Two loose jaws grip a rivet's stem inside this part, which pulls them upward. Datum: the axis of the cross pin that lifts it; distances run down toward the rivet.

The cross pin is 7.85 mm across with a flat 3.3 mm above its axis; it must not turn in your part. The part slides in a 13.5 mm bore and passes through a 13.5 mm gap in the lever. Fully open, it stops on a wall 47.4 mm down. The jaws are 13 mm long, with 12° backs that fit a cone of 2.3 mm radius at their tips. Shut, they stand 3 mm out of the front. Open, a nosepiece tip enters up to 2.4 mm and is then 5.6 mm across at the front. Behind the jaws come a 10.3 mm pusher and a 9.6 mm spring that bears up against the pin. The user must be able to hold that spring down with a 2.2 mm stem while fitting the pin.

Pull: 6.5 kN. 50,000 a year.

Everything has to fit between a 10.3 mm pusher and a 13.5 mm guide. That leaves a tube 13 mm outside and 10.6 mm inside, with a 1.2 mm wall, so I use 42CrMo4 at 46 HRC.

The 12° cone lies at the bottom of a long bore and can't be reached through the smaller front. Cutting it would be slow, so a coned punch forms it in a thick cup, which is then ironed to 55.3 mm with anneals between.

The front opening is 6.4 mm wide, which admits the nosepiece's tip.

The pin's hole is round with a flat across its top, broached. The pull presses the two flats together and keeps the pin from turning. Beside the hole about 23 mm² of wall is left, at 280 MPa under full pull, and 4.6 mm of wall stands above the flat.

A 2.5 mm cross hole, 7.5 mm below the pin, takes the stem that holds the spring down.

The model, in FreeCAD:

```python
"""Jaw case, drawn upward from its front face; the cross pin's axis lies at cross_h, 47.3 mm above it.

pivot, cross and case_z are measured from the frame's underside instead.
"""

import FreeCAD as App
import Part
from FreeCAD import Vector
from math import cos, radians, sin, sqrt, tan

arm, arm_rise = 12.5, 10  # pivot to cross pin, and its angle when latched
pivot = (arm * cos(radians(arm_rise)), 23.8)
cross = (0, pivot[1] + arm * sin(radians(arm_rise)))
opening = 33
cross_d = 8
pin_play = 0.15
key_z = 3.3  # its flat, which keys it in the jaw case and ends in a stop
tube_len = 39.5
end_wall = 11
case_d, case_bore, case_top, case_edge, case_land, cone = 13, 10.6, 8, 0.8, 1.2, 12
service_d, service_drop = 2.5, 7.5  # a spent mandrel in this hole holds the jaw spring down while the cross pin goes in
jaw_tip_r = 2.3
jaw_proud = 3
travel = cross[1] - pivot[1] + arm * sin(radians(opening - arm_rise))
case_rest = 0.1  # the case leans a little when open, and meets the tube's end wall with its edge
case_z = end_wall - tube_len + travel + case_rest  # the case's front when latched
cross_h = cross[1] - case_z


def turned(profile):
    """A solid of revolution about Z from (radius, z) points."""
    points = [Vector(r, 0, z) for r, z in profile]
    face = Part.Face(Part.makePolygon(points + points[:1]))
    return face.revolve(Vector(0, 0, 0), Vector(0, 0, 1), 360)


def case_profile():
    mouth, top = jaw_tip_r + jaw_proud * tan(radians(cone)), cross_h + case_top
    land = mouth + case_land * tan(radians(cone))
    return [(land, 0), (case_d / 2 - case_edge, 0), (case_d / 2, case_edge), (case_d / 2, top), (case_bore / 2, top),
            (case_bore / 2, (case_bore / 2 - mouth) / tan(radians(cone))), (land, case_land)]


def keyed_hole():
    """The case's hole for the cross pin: the pull presses the two flats together."""
    flat = key_z + pin_play / 2
    half = sqrt((cross_d / 2) ** 2 - flat**2)
    start = Vector(-half, -case_d, cross_h + flat)
    end = Vector(half, -case_d, cross_h + flat)
    arc = Part.Arc(start, Vector(0, -case_d, cross_h - cross_d / 2), end)
    outline = Part.Wire([arc.toShape(), Part.LineSegment(end, start).toShape()])
    return Part.Face(outline).extrude(Vector(0, 2 * case_d, 0))


service_hole = Part.makeCylinder(
    service_d / 2, 2 * case_d, Vector(-case_d, 0, cross_h - service_drop), Vector(1, 0, 0)
)

result = turned(case_profile()).cut(keyed_hole()).cut(service_hole)
Part.show(result)
```
